Between the leg of a floor lock and its rubber pad, a rigid part has to spread the load. Sizes are from the leg's axis.

- Above: the end of a steel tube, 25.4 mm outside and 19.4 mm inside, stands on it. A steel ring of 32 mm outside diameter around that tube is joined to it for good.
- Below and around the edge: a rubber pad is moulded on and bonded. The pad touches the floor over a circle of 70 mm and needs support over all of it.
- The mould must close on a bare face between the ring and the rubber's inner edge, which is 59 mm across.
- Load: 590 N steadily, and 1,290 N when someone stands on the pedal.
- It gets wet when floors are mopped.
- 20,000 needed a year.

The pad is supported over its whole contact circle by a disc of 70 mm, in 4 mm S235. S235 welds well, and a die presses and blanks the disc from strip at this volume.

A boss, 34 mm across and 2 mm high, is pressed up in the middle as the seat for tube and ring. It leaves a 1 mm ledge around the ring for the weld. Outside the boss, which is 38 mm across at its base, a flat band about 10 mm wide stays bare for the mould to close on.

The boss's sloping flank is the thinnest place, 2.8 mm through, and the disc reaches 18 mm beyond its upper edge. With 1,290 N spread as 0.34 MPa, a strip there sees about 0.34 x 18² / 2 / (2.8² / 6) = 42 MPa, so the disc stays flat and the pad wears evenly. Ring and disc are welded and zinc plated before moulding.

The model, in CadQuery:

```python
"""Foot disc."""

import cadquery as cq

DISC_D = 70
DISC_T = 4
BOSS_D, BOSS_H = 34, 2  # a pressed boss under the collar's weld, whose bead is left undrawn


def disc_face(z):
    """Half of a face of the foot disc at height z, from the rim inward and over the boss."""
    return [(DISC_D / 2, z), (BOSS_D / 2 + BOSS_H, z), (BOSS_D / 2, z + BOSS_H), (0, z + BOSS_H)]


corners = disc_face(DISC_T) + disc_face(0)[::-1]

result = cq.Workplane("XZ").polyline(corners).close().revolve(360, (0, 0, 0), (0, 1, 0))
```
